- Joins a prosthetic knee to the thigh socket, and lets a fitter tilt the socket.
- Upper side, a standard joint: inverted square pyramid, 16 mm across at its top, 11.5 mm high, faces leaning 8 degrees, on a dome of 28.5 mm radius. Four M8 set screws, tightened to 15 N m, press on the faces 6.3 mm above the root.
- Lower side: the aluminium knee head has a pocket 27 mm square and 8 mm deep, with 4 mm corner radii. Four M5 screws on a 19 mm square come up through its floor.
- A 12 mm wide rod eye swings past one side of the pocket, and comes as near as 12.9 mm to its centre.
- Load: 108 N m of bending at each step, 4,130 N straight down once.
- Sweat and rain. 3,000 a year.

With 2.8 mm root radii the pyramid is 13.6 mm square at its narrowest, with its corners turned to 17.5 mm, so 108 N m raises 108,000 / 400 = 270 MPa at every step. Aluminium would tire there, and the set screws would dent it. The part is 420 stainless, hardened to 48 HRC, polished and passivated. The dome is turned; the pyramid's faces and the tenon are milled.

The tenon is 26.96 mm square, so its flanks carry twist and side load while the screws only pull. It is 8.1 mm long in an 8 mm pocket: it seats on the floor, and the dome's base stays 0.1 mm clear.

Each tenon side is hollowed to 12.3 mm from the centre for the rod eye. The hollow's ends are round, so at the eye's edges the tenon reaches 12.5 mm, still 0.4 mm clear. Only one side needs it, but with all four alike the part fits in any position. The M5 holes are blind, with 7.8 mm of thread.

The part in build123d (millimetres):

```python
"""Upper pyramid."""

import math
from collections import namedtuple
from build123d import *

Turned = namedtuple("Turned", "outside inside grooves", defaults=((), ()))  # points (d, z[, arc radius]) from below; grooves (d, z0, z1[, root radius])
Thread = namedtuple("Thread", "d pitch start end")  # from the mouth or tip
HEAD_TOP = 22
FORK_W = 12.4
FORK_FLOOR = -12.3
TENON_W = 27
TENON_R = 4
TENON_FLOOR = 14
TENON_PLAY = 0.04
TENON_GAP = 0.1
TENON_SCREWS = 19
DOME_R = 28.5
NECK_D = 17.5
PYRAMID_AF = 16
PYRAMID_H = 11.5
PYRAMID_TAPER = 8
ROOT_R, NECK_R = 2.8, 1.5  # blends at the foot of the faces and of the neck


def dome_drop(d):
    """How far the dome at diameter d lies under the pyramid's root."""
    return math.sqrt(DOME_R**2 - NECK_D**2 / 4) - math.sqrt(DOME_R**2 - d**2 / 4)


def dome(d):
    blend_d = (NECK_D + 2 * NECK_R) * DOME_R / (DOME_R + NECK_R)
    blend_top = NECK_R * math.sqrt(1 - (blend_d / 2 / DOME_R) ** 2) - dome_drop(blend_d)
    return [(d, -dome_drop(d)), (blend_d, -dome_drop(blend_d), DOME_R), (NECK_D, blend_top, -NECK_R), (NECK_D, PYRAMID_H - 0.8), (NECK_D - 1.6, PYRAMID_H)]


UPPER_ROOT = 28.5  # root of the upper pyramid, from the knee axis
PYRAMID_BASE, TENON_END, UPPER_DOME_D = HEAD_TOP - UPPER_ROOT, TENON_FLOOR - UPPER_ROOT, 35.5
UPPER_PYRAMID = Turned([(UPPER_DOME_D, TENON_END)] + dome(UPPER_DOME_D))
TENON_TAPPED = Thread(5, 0.8, TENON_END, TENON_END + 7.8)
UP = (Align.CENTER, Align.CENTER, Align.MIN)
FAR = 70  # past the side of the leg


def path_edges(points):
    spots = [Vector(p[0] / 2, p[1]) for p in points]
    with BuildLine(mode=Mode.PRIVATE) as path:
        for a, b, p in zip(spots, spots[1:], points[1:]):
            if (a - b).length > 1e-6:
                RadiusArc(a, b, -p[2]) if len(p) > 2 else Line(a, b)
    return list(path.edges())


def half_section(piece):
    """The sketch that a turned piece is revolved from."""
    inside = piece.inside or [(0, piece.outside[0][1]), (0, piece.outside[-1][1])]
    ends = [edge for k in (0, -1) for edge in path_edges([inside[k][:2], piece.outside[k][:2]])]
    with BuildSketch(Plane.XZ) as section:
        make_face(path_edges(piece.outside) + path_edges(inside) + ends)
        for d, low, high, *rounded in piece.grooves:
            with Locations((d / 2, low)):
                (SlotOverall if rounded else Rectangle)(FAR, high - low, align=Align.MIN, mode=Mode.SUBTRACT)
    return section.sketch


def pyramid_waste():
    """What is milled from the turned neck to leave the inverted pyramid."""
    lean = math.tan(math.radians(PYRAMID_TAPER))
    with BuildPart(mode=Mode.PRIVATE) as waste:
        for turn in (0, 90, 180, 270):
            with BuildSketch(Plane.XZ.rotated((0, 0, turn))) as flank:
                Polygon((PYRAMID_AF / 2 - PYRAMID_H * lean, 0), (NECK_D, 0), (NECK_D, PYRAMID_H + 1), (PYRAMID_AF / 2 + lean, PYRAMID_H + 1), align=None)
                fillet(flank.vertices().sort_by(Axis.X)[0], ROOT_R)
            extrude(amount=NECK_D, both=True)
    return waste.part


def tenon_outline():
    """Each side is hollowed, so that the rod eye clears it whichever way it goes in."""
    with BuildSketch(mode=Mode.PRIVATE) as tenon:
        RectangleRounded(TENON_W - TENON_PLAY, TENON_W - TENON_PLAY, TENON_R)
        with PolarLocations(5 - FORK_FLOOR, 4):
            SlotCenterToCenter(FORK_W - 3, 2 * 5, rotation=90, mode=Mode.SUBTRACT)
    return tenon.sketch


def tap_floor(thread):
    return thread.end + math.copysign(1.8 * thread.pitch, thread.end - thread.start)


with BuildPart() as part:
    revolve(half_section(UPPER_PYRAMID), Axis.Z)
    add(pyramid_waste(), mode=Mode.SUBTRACT)
    with BuildSketch(Plane.XY.offset(TENON_END)):
        Circle(UPPER_DOME_D)
        add(tenon_outline(), mode=Mode.SUBTRACT)
    extrude(amount=PYRAMID_BASE + TENON_GAP - TENON_END, mode=Mode.SUBTRACT)
    with Locations((0, 0, TENON_END)), GridLocations(TENON_SCREWS, TENON_SCREWS, 2, 2):
        Cylinder(TENON_TAPPED.d / 2, TENON_TAPPED.end - TENON_END, align=UP, mode=Mode.SUBTRACT)
        Cylinder((TENON_TAPPED.d - TENON_TAPPED.pitch) / 2, tap_floor(TENON_TAPPED) - TENON_END, align=UP, mode=Mode.SUBTRACT)

result = part.part
```
